- Joins the last joint of a robot arm to its tool head, and covers the turning seam.
- Datum: the joint's output face. It is the front of a diamond-coated friction shim, the link shim, 37.1 to 49.8 mm across, which bites into bare metal. The joint's pilot is 31.97 mm across and 3 mm high. Eight M3 × 20 bolts with 7 mm washers come from the front on a 43 mm circle, at 30° steps from 45° but not at 45°, 135°, 225° or 315°. A 3 mm dowel stands at 45°.
- Behind the datum is the joint's fixed housing, 80 mm across. A sliding seal band on it needs an 80.5 mm bore at −12 mm.
- The fixed wrist, 88 mm across, ends at −24 mm.
- The tool head seats at +6 mm. It has a 60 mm bore, an O-ring at the bore's mouth, four M3 screws on a 76 mm circle at ±25°, 155° and 205°, and a 3 mm dowel hole at 90°.
- Up to 70 N m in a stop; IP54; 300 a year.

One turned cup does both jobs: its floor carries the torque and its skirt covers the seam. Turning the skirt's bore and the pilot bore true to each other keeps the seal band's gap even. It is made of 6061-T6 and painted on its round outside only. All else is masked: paint would fill the 0.03 mm of play at pilot and spigot, and creep under the bolts' load.

The floor is 6 mm thick and clamped between washers and output face. A 32 mm bore centres it, and a reamed hole for the dowel at 45° clocks it. The skirt is 3.75 mm thick and stops 0.5 mm short of the wrist.

For the head there is a spigot of 59.97 mm, 3.5 mm high. It is a ring with a 3 mm wall, so the bolts and their washers, 50 mm across in all, fit inside it. The flat outside the spigot is what the O-ring is squeezed on. The head's four M3 threads go right through the floor, and its dowel is pressed into a reamed hole at 90°.

CAD program (CadQuery, mm):

```python
"""Tool sleeve. z runs toward the tool head; the joint's output face, the brief's datum, lies at z = 157."""

import math
import cadquery as cq

SLEEVE_SEAM = 133
HEAD_SEAM = 163
SEAM = 0.5  # between links that turn on each other
FIT = 0.03
WRIST_RADIUS = 44
HEAD_ROOM = 60
HEAD_SPIGOT = 3.5
HEAD_DOWEL = (3, 8)
HEAD_SCREW_CIRCLE = 76
HEAD_SCREW_TURNS = (-25, 25, 155, 205)
CLEAR = {2.5: 2.9, 3: 3.4, 4: 4.5, 5: 5.5, 6: 6.6, 10: 11}

SKIRT_PLAY = 0.5

# The joint module of size 17
ROLLER = (50, 66, 8, 3)  # crossed roller bearing: bore, outside, width, z of its rear face
FLANGE = (80, 72, 3, 12, 20)  # outside, screw circle, thread, places, length of the bolts
OUTPUT = (55, 43, 3, 7, 32, 6, 20)  # output flange: outside, screw circle, thread, thickness, pilot; the link's floor, length of the bolts
DOWEL = (3, 8)  # one clocks the module in its link, one the next link on its output

NECKS = (37, 10, 22, 0, 12, 6)  # from each seam to the face that the module seats on
OUTPUT_Z = SLEEVE_SEAM + NECKS[5] + ROLLER[3] + ROLLER[2] + OUTPUT[3]


def chamfered(outline):
    """The corners r, z of a turned outline; a third number breaks that corner by so much."""
    corners = []
    for k, (r, z, *size) in enumerate(outline):
        for other in (outline[k - 1], outline[(k + 1) % len(outline)]) if size else ():
            length = math.dist((r, z), other[:2])
            corners.append((r + (other[0] - r) * size[0] / length, z + (other[1] - z) * size[0] / length))
        corners += [] if size else [(r, z)]
    return corners


def circle_of(diameter, turns):
    """Places on a screw circle."""
    return [(diameter / 2 * math.cos(math.radians(a)), diameter / 2 * math.sin(math.radians(a))) for a in turns]


def evenly(count, start=0):
    return [start + 360 * k / count for k in range(count)]


def tight(d):
    """The reamed hole that a dowel is pressed into."""
    return d - (0.01 if d < 4 else 0.02)


def loose(d):
    """The reamed hole that a dowel slides into."""
    return d + 0.02


def mount_turns():
    """Angles on a module's two screw circles: bolts that join the links, and screws that keep the module together."""
    turns = evenly(FLANGE[3], 45)
    keepers = turns[::len(turns) // 4]
    return [a for a in turns if a not in keepers], keepers


def tool_sleeve_outline():
    skirt, pilot, start, room = (FLANGE[0] + SKIRT_PLAY) / 2, OUTPUT[4] / 2, SLEEVE_SEAM + SEAM, (HEAD_ROOM - FIT) / 2
    return [(skirt, start, 0.5), (WRIST_RADIUS, start, 0.3), (WRIST_RADIUS, HEAD_SEAM, 0.2), (room, HEAD_SEAM), (room, HEAD_SEAM + HEAD_SPIGOT, 0.5),
            (room - 3, HEAD_SEAM + HEAD_SPIGOT), (room - 3, HEAD_SEAM), (pilot, HEAD_SEAM), (pilot, OUTPUT_Z, 0.5), (skirt, OUTPUT_Z)]


def make_tool_sleeve():
    bolts, keepers = mount_turns()
    floor = OUTPUT[5]
    return (
        cq.Workplane("XZ")
        .polyline(chamfered(tool_sleeve_outline())).close()
        .revolve(360, (0, 0, 0), (0, 1, 0))
        .copyWorkplane(cq.Workplane("XY", origin=(0, 0, HEAD_SEAM)))
        .pushPoints(circle_of(OUTPUT[1], bolts)).circle(CLEAR[OUTPUT[2]] / 2).cutBlind(-floor)
        .pushPoints(circle_of(OUTPUT[1], keepers[:1])).circle(loose(DOWEL[0]) / 2).cutBlind(-floor)
        .pushPoints(circle_of(HEAD_SCREW_CIRCLE, [90])).circle(tight(HEAD_DOWEL[0]) / 2).cutBlind(-floor)
        .pushPoints(circle_of(HEAD_SCREW_CIRCLE, HEAD_SCREW_TURNS)).circle(3 / 2).cutBlind(-floor)
    )


result = make_tool_sleeve()
```
